Each wheel of a small robot car has a plastic gearmotor standing on edge over a 3 mm acrylic deck, and this part ties the motor to the deck. Measured up from the deck's top, the gearbox has two through holes for M3 at 3.75 and 21.25 mm, one above the other, in a flat inner face. The deck has two 3.2 mm holes for M3, 9 mm apart along the car, centred under those holes and 3 mm inboard of that face. The next deck is 30 mm up. The wheel's load acts 39 mm outboard of the deck holes: 2.7 N in normal running, and allow 20 N for a knock. Motors get replaced, so the joint will be undone many times. The car is used indoors. Volume is 16,000 a year.

Repeated undoing calls for a metal thread, and the shape can be a plain block, so it is sawn from 15 x 6 mm flat bar in 6061-T6 to 25 mm high. Only the foot is faced, since it sets the wheel upright.

Two M3 threads enter the foot, 8.5 mm deep in 10.5 mm drillings. An M3 x 10 screw through the deck engages 7 mm. The 6 mm thickness leaves 1.5 mm on each side of the thread, and the 15 mm width leaves the same at the ends. Two 3.4 mm cross holes take the motor's screws; the lower one passes between the threads with 1.3 mm to spare on each side.

A 20 N knock gives 20 x 39 = 780 N mm at the foot. The section through the lower cross hole has about 67 mm³, so the stress is 12 MPa, far below yield. The foot tips about its inboard edge, 3 mm from the screws, so each deck screw is pulled with about 20 x (39 + 3) / 3 / 2 = 140 N.

The part in CadQuery (millimetres):

```python
"""Motor holder."""

import cadquery as cq

M3 = 3
M3_CLEAR = 3.4
TYRE_D = 66
AXLE_Z = TYRE_D / 2
DECK_T = 3
LOWER_Z = 17.5
LOWER_TOP = LOWER_Z + DECK_T
MOUNT_PITCH = 17.5
HOLDER_W, HOLDER_T, HOLDER_H = 15, 6, 25
HOLDER_PITCH, HOLDER_TAP, HOLDER_DRILL, TAP_DRILL_D = 9, 8.5, 10.5, 2.5
HOLDER_CROSS = [AXLE_Z - LOWER_TOP + s * MOUNT_PITCH / 2 for s in (-1, 1)]


holder = (
    cq.Workplane("XY")
    .box(HOLDER_W, HOLDER_T, HOLDER_H, centered=(True, True, False))
    .faces("<Y")
    .workplane(origin=(0, 0, 0))
    .pushPoints([(0, z) for z in HOLDER_CROSS])
    .hole(M3_CLEAR)
    .faces("<Z")
    .workplane(origin=(0, 0, 0))
    .rarray(HOLDER_PITCH, 1, 2, 1)
    .cboreHole(TAP_DRILL_D, M3, HOLDER_TAP, HOLDER_DRILL)
)

result = holder
```
